Between a robot's pedestal and its foot sits a piece that joins two different screw patterns and carries up to 240 N·m. Heights count from the pedestal's top face, which has a centring collar 85.9 mm across and 3 mm high and takes four M8 cap screws from above, on a 106 mm circle at 45°, 135° and so on; the foot, 149 mm across with a 12 mm flange, sits at 14 mm and is held by four M8 screws on a 132 mm circle at 0°, 90° and so on, with 8 mm dowels on that circle at 20° and 200°. A cable plug 16 mm across leaves the foot radially at 112.5°, with its axis at 31 mm, and 3,000 pieces are needed a year.

The lower screws must be tight before the foot goes on, so their heads have to vanish under it. Counterbores 14 mm wide and 8.5 mm deep sink the 8 mm heads by 0.5 mm and leave 5.5 mm of floor to clamp.

The foot's screws have M8 threads through the full 14 mm. The dowel holes are reamed 0.02 mm under size for a press fit. A rim 12 mm high, bored to 149.4 mm, centres the foot within 0.2 mm before it meets the dowels.

The plug's underside would be at 23 mm, below the rim's top at 26 mm. A notch 17 mm wide, with its floor at 22.5 mm, lets it pass. Two 6 mm holes in the outside take a hook spanner.

All of this is turning, drilling and one milled notch in 6061-T6 thick tube, 158 mm across.

CAD program (FreeCAD, mm):

```python
"""Base adapter. The pedestal's top face, the brief's zero for heights, is at z = 75 here."""

import math
import FreeCAD as App
import Part
from FreeCAD import Vector

TIGHT = 0.02  # a pressed dowel's hole is reamed so much under size
CLEAR = {2: 2.2, 3: 3.4, 4: 4.5, 5: 5.5, 6: 6.6, 8: 9}
PEDESTAL_TOP = 75
STAND_BORE = 40
ADAPTER_R = 79
ADAPTER_TOP = 101
STAND_CIRCLE = 53
FOOT_R = 74.5
FOOT_T = 12
FOOT_CIRCLE = 66
FOOT_DOWELS = (20, 200)
BASE_SOCKET_ANGLE = 112.5
BASE_SOCKET_Z = 106
BASE_PLUG_ROOM = 17
FOOT_Z = ADAPTER_TOP - FOOT_T
DOWN = Vector(0, 0, -1)


def polar(r, degrees, z=0):
    return Vector(r * math.cos(math.radians(degrees)), r * math.sin(math.radians(degrees)), z)


def half_section(*points):
    """The face of a round piece: corners (radius, z), or (radius, z, c) for a chamfer of c."""
    corners = []
    for before, here, after in zip(points[-1:] + points[:-1], points, points[1:] + points[:1]):
        at = Vector(here[0], 0, here[1])
        if len(here) > 2:
            for p in (before, after):
                corners.append(at + (Vector(p[0], 0, p[1]) - at).normalize() * here[2])
        else:
            corners.append(at)
    return Part.Face(Part.makePolygon(corners + corners[:1]))


def bore(at, along, d, depth):
    return Part.makeCylinder(d / 2, depth, at, along)


def drill_point(at, along, d):
    return Part.makeCone(d / 2, 0, 0.3 * d, at, along)


STAND_ANGLES, FOOT_ANGLES = (45, 135, 225, 315), (0, 90, 180, 270)
STAND_BOLT_Z = FOOT_Z - 8.5


def base_adapter_holes():
    holes = []
    for a in STAND_ANGLES:
        holes.append(bore(polar(STAND_CIRCLE, a, FOOT_Z), DOWN, 14, FOOT_Z - STAND_BOLT_Z))
        holes.append(bore(polar(STAND_CIRCLE, a, STAND_BOLT_Z), DOWN, CLEAR[8], STAND_BOLT_Z - PEDESTAL_TOP))
    for a in FOOT_ANGLES:
        holes.append(bore(polar(FOOT_CIRCLE, a, FOOT_Z), DOWN, 8, FOOT_Z - PEDESTAL_TOP))
    for a in FOOT_DOWELS:
        holes.append(bore(polar(FOOT_CIRCLE, a, FOOT_Z), DOWN, 8 - TIGHT, 8))
        holes.append(bore(polar(FOOT_CIRCLE, a, FOOT_Z - 8), DOWN, 7.8, 0.7))
        holes.append(drill_point(polar(FOOT_CIRCLE, a, FOOT_Z - 8.7), DOWN, 7.8))
    for a in (-4, 176):  # for a hook spanner
        holes.append(bore(polar(ADAPTER_R, a, FOOT_Z - 4), polar(-1, a), 6, 5))
        holes.append(drill_point(polar(ADAPTER_R - 5, a, FOOT_Z - 4), polar(-1, a), 6))
    return holes


def plug_notch():
    """The gap in the adapter's rim in which the robot cable's plug lies"""
    corner = Vector((FOOT_R + ADAPTER_R) / 2 - 10, -BASE_PLUG_ROOM / 2, BASE_SOCKET_Z - BASE_PLUG_ROOM / 2)
    notch = Part.makeBox(20, BASE_PLUG_ROOM, BASE_PLUG_ROOM, corner)
    return notch.rotated(Vector(0, 0, 0), Vector(0, 0, 1), BASE_SOCKET_ANGLE)


def make_base_adapter():
    section = half_section((STAND_BORE + 3, PEDESTAL_TOP, 0.5), (ADAPTER_R, PEDESTAL_TOP, 1),
                           (ADAPTER_R, ADAPTER_TOP, 2), (FOOT_R + 0.2, ADAPTER_TOP, 0.5),
                           (FOOT_R + 0.2, FOOT_Z), (STAND_BORE + 3, FOOT_Z, 0.5))
    adapter = section.revolve(Vector(0, 0, 0), Vector(0, 0, 1), 360)
    adapter = adapter.cut(plug_notch())
    return adapter.cut(base_adapter_holes()).removeSplitter()


result = make_base_adapter()
Part.show(result)
```
